Every tool that an operator owns must bolt to the last turning part of this robot arm. Depths are measured back from the tool face.

- Tool side: ISO 9409-1-160 with eleven M12 threads and a 12 mm dowel.
- Drive side: a reducer's output face at 60, with a 40 mm centring recess 5 deep and eight M10 threads at radius 38.
- A fixed ring with a 110.3 mm bore surrounds the part behind 37. It feeds air of 6 bar at depth 48, between two rotary seals for a 110 mm shaft. The air must come out at the centre of the tool face.
- One half of a slip ring, 124 × 144 mm, is glued to this part, facing the fixed ring. Its three wires must reach the tool side.
- Zero gauge: when the axis stands at zero, the gauge's two pins enter a hole in the fixed housing, at depth 65 and 127 mm from the axis, and one in this part's rim: 6 mm H7, 8 deep, at depth 25, in line with the dowel.
- Load: 150 kg; 600 Nm of turning torque, 1,500 at peak.
- Yearly need: 1,000.

The standard fixes the front: 200 mm outside, a 100 mm recess 8 deep, threads on a 160 circle. Tools are changed often, so the threads should be steel. I take 42CrMo4, forged near its stepped shape and then turned, which saves cutting a 200 mm bar down to the hub.

The hub behind is 110 mm across and 25 long, and serves as the running surface for both air seals. The disc is 35 thick. Its rear face lies at 35, which leaves 2 mm to the fixed ring.

Eight M10 screws go in from the front, with their heads below the recess's floor, so a tool's spigot sits flat. A short 40 mm spigot centres the part on the reducer.

A 5 mm radial hole takes the air from the hub's surface to the middle, where an 8 mm bore leads it forward to an O-ring seat. The slip ring lies in a 5 mm groove in the rear face, and a 6.5 mm hole brings its wires through.

CAD program (CadQuery, mm):

```python
"""Tool flange.

The piece stands on z, which runs forward along its turning axis. The tool face lies at z = 200, so a depth d behind it is z = 200 - d.
"""

import math
import cadquery as cq

HAND = 200
SLIP = 0.06
GAUGE_HOLE = (6, 8)  # H7, for the zero gauge: diameter, depth
FACE_RING_D = 13
FACE_RING_DEPTH = 1.15
FLANGE_D, FLANGE_CIRCLE, FLANGE_RECESS, FLANGE_RECESS_DEPTH, FLANGE_DOWEL, FLANGE_T, FLANGE_HUB = 200, 160, 100, 8, 12, 35, 110  # ISO 9409-1-160-11-M12
AIR_X = 152
SLIP_RING_R = 67
SLIP_RING_W = 10
SLIP_RING_DEPTH = 5
WIRE_WAY_D = 6.5
FLANGE_BACK = 140
BOLT_SEAT = FLANGE_BACK + 40
BOLT_CIRCLE_R = 38
BOLT_CLEARANCE = 11  # M10, ISO 273
BOLT_COUNTERBORE = 18  # M10, DIN 974
TAP_D, TAP_DEPTH, TAP_PITCH, TAP_DRILL = 12, 20, 1.75, 10.2


def polar(r, angle):
    return r * math.cos(math.radians(angle)), r * math.sin(math.radians(angle))


def level(z):
    return cq.Workplane("XY", origin=(0, 0, z))


def drilled(places, d, depth):
    """Blind holes with a 118 degree drill point, down from the workplane."""
    r = d / 2
    tip = depth + r / math.tan(math.radians(59))
    drill = (
        cq.Workplane("XZ")
        .polyline([(0, -tip), (r, -depth), (r, 1), (0, 1)])
        .close()
        .revolve(360, (0, 0, 0), (0, 1, 0))
        .val()
    )
    return places.eachpoint(lambda loc: drill.moved(loc), True)


TOOL_WIRE_WAY = polar(SLIP_RING_R, 195)

# flange with its recess, hub and pilot
flange = (
    level(HAND - FLANGE_T)
    .circle(FLANGE_D / 2)
    .extrude(FLANGE_T)
    .edges("%CIRCLE")
    .chamfer(1)
    .cut(level(HAND).circle(FLANGE_RECESS / 2).extrude(-FLANGE_RECESS_DEPTH))
    .faces(">Z")
    .edges(cq.selectors.RadiusNthSelector(0))
    .chamfer(0.5)
)
hub = (
    level(FLANGE_BACK)
    .circle(FLANGE_HUB / 2)
    .extrude(HAND - FLANGE_T - FLANGE_BACK)
    .faces("<Z")
    .edges()
    .chamfer(1.5)
)
pilot = (
    level(FLANGE_BACK - 4)
    .circle(20 - SLIP / 2)
    .extrude(4)
    .faces("<Z")
    .edges()
    .chamfer(0.5)
)
piece = flange.union(hub).union(pilot)

# counterbored holes for the output bolts
bolts = level(BOLT_SEAT).polarArray(BOLT_CIRCLE_R, 22.5, 360, 8)
piece = piece.cut(bolts.circle(BOLT_CLEARANCE / 2).extrude(FLANGE_BACK - 1 - BOLT_SEAT))
piece = piece.cut(bolts.circle(BOLT_COUNTERBORE / 2).extrude(HAND - FLANGE_RECESS_DEPTH - BOLT_SEAT))

# tapped holes and dowel hole of the tool face
taps = level(HAND).polarArray(FLANGE_CIRCLE / 2, 120, 300, 11)
piece = piece.cut(drilled(taps, TAP_DRILL, TAP_DEPTH + 3 * TAP_PITCH))
piece = piece.cut(taps.circle(TAP_D / 2).extrude(-TAP_DEPTH))
piece = piece.cut(drilled(level(HAND).pushPoints([(0, FLANGE_CIRCLE / 2)]), FLANGE_DOWEL, 16))

# air way, with the seat of its O-ring
recess_floor = HAND - FLANGE_RECESS_DEPTH
piece = piece.cut(drilled(level(recess_floor), 8, HAND - 5 - AIR_X))
piece = piece.cut(level(recess_floor).circle(FACE_RING_D / 2).extrude(-FACE_RING_DEPTH))
piece = piece.cut(drilled(cq.Workplane("YZ", origin=(FLANGE_HUB / 2, 0, AIR_X)), 5, FLANGE_HUB / 2))

# slip ring seat and wire way
piece = piece.cut(
    level(HAND - FLANGE_T)
    .circle(SLIP_RING_R + SLIP_RING_W / 2)
    .circle(SLIP_RING_R - SLIP_RING_W / 2)
    .extrude(SLIP_RING_DEPTH)
)
piece = piece.cut(drilled(level(HAND).pushPoints([TOOL_WIRE_WAY]), WIRE_WAY_D, FLANGE_T - 3))

# gauge hole in the rim
piece = piece.cut(drilled(cq.Workplane("ZX", origin=(0, FLANGE_D / 2, HAND - FLANGE_T + 10)), *GAUGE_HOLE))

result = piece
```
